- The user pushes this lever onto a micro servo's output and hooks a control rod into it.
- Output: 28 flat-crested teeth, 2.9 mm over 2.65, chamfered. Above their end face a centring stub stands up, 1.5 dia. and 0.5 high, with a pilot for a 1.0 x 2.5 screw with a 3.0 flange.
- The servo's top is 1.8 below that end face. A screw head beside the output comes within 2.4 of the axis and stands 1.3 below the end face.
- Rods: 0.6 wire, at 5.5 and 7.5 from the axis.
- Load: 19 mN m when the servo stalls.
- Should go on by thumb without tools, come off again, and not slip.
- Packed loose; 300,000 a year.

A stall gives 19 / 7.5 = 2.5 N at the outer rod hole. At the hub's edge, 5.3 mm nearer the axis, the blade is 2.3 wide and 0.8 thick, so it bends at about 20 MPa. Acetal yields at 65, and its springiness suits a push fit that comes off again.

The hub is 4.4 across, which passes the screw head with 0.2 to spare and leaves about 0.75 mm of wall round the teeth. It is 2.4 high. The toothed socket takes 1.6 of that and ends 0.2 above the servo's top. It is 0.02 tighter than the output across the diameter: enough to hold by itself while the user finds the screw. A flared mouth helps the teeth to find each other.

The stub enters a 1.58 hole in the remaining 0.8 mm, and the screw's flange bears on the outer face.

Rod holes are 0.7 for free movement. The blade tapers to a round 2.0 mm tip. The mould parts on the flat outer face, with the gate at the hub.

The model, in build123d:

```python
"""Servo arm. Lies on its outer face, with the socket upward; it is a push fit on the spline."""

import math
from build123d import *

def step(point, distance, angle):
    """The point that lies at a distance and an angle from another."""
    return (point[0] + distance * math.cos(math.radians(angle)), point[1] + distance * math.sin(math.radians(angle)))


EDGE_R = 0.15
GRIP = 0.02
LEAD_IN = 0.2
SPLINE_D = 2.9
SPLINE_ROOT_D = 2.65
SPLINE_TEETH = 28
STUB_D = 1.5
ARM_HUB_D, ARM_HUB_H, ARM_T, ARM_L, ARM_W, ARM_TIP_W = 4.4, 2.4, 0.8, 9.0, 2.4, 2.0
ARM_HOLES, ARM_HOLE_D, STUB_PLAY = (5.5, 7.5), 0.7, 0.08
ON_FLOOR = (Align.CENTER, Align.CENTER, Align.MIN)


def level(z):
    return Plane.XY.offset(z)


def spline_outline(play=0.0):
    """The output's serration: flat crests, V grooves."""
    pitch = 360 / SPLINE_TEETH
    corners = [(SPLINE_D, -0.15), (SPLINE_D, 0.15), (SPLINE_ROOT_D, 0.5)]
    with BuildSketch() as outline:
        Polygon(*[step((0, 0), (d + play) / 2, (k + part) * pitch) for k in range(SPLINE_TEETH) for d, part in corners], align=None)
    return outline.sketch


with BuildPart() as arm:
    with BuildSketch():
        tip = ARM_L - ARM_TIP_W / 2
        Polygon((0, -ARM_W / 2), (tip, -ARM_TIP_W / 2), (tip, ARM_TIP_W / 2), (0, ARM_W / 2), align=None)
        with Locations((tip, 0)):
            Circle(ARM_TIP_W / 2)
        with Locations(*[(x, 0) for x in ARM_HOLES]):
            Circle(ARM_HOLE_D / 2, mode=Mode.SUBTRACT)
    extrude(amount=ARM_T)
    Cylinder(ARM_HUB_D / 2, ARM_HUB_H, align=ON_FLOOR)
    fillet(arm.edges().group_by(Axis.Z)[-1], EDGE_R)
    with BuildSketch(level(ARM_T)):
        add(spline_outline(-GRIP))
    extrude(amount=ARM_HUB_H, mode=Mode.SUBTRACT)
    with Locations((0, 0, ARM_HUB_H)):
        CounterSinkHole((STUB_D + STUB_PLAY) / 2, SPLINE_D / 2 + LEAD_IN, ARM_HUB_H, counter_sink_angle=100)

result = arm.part
```
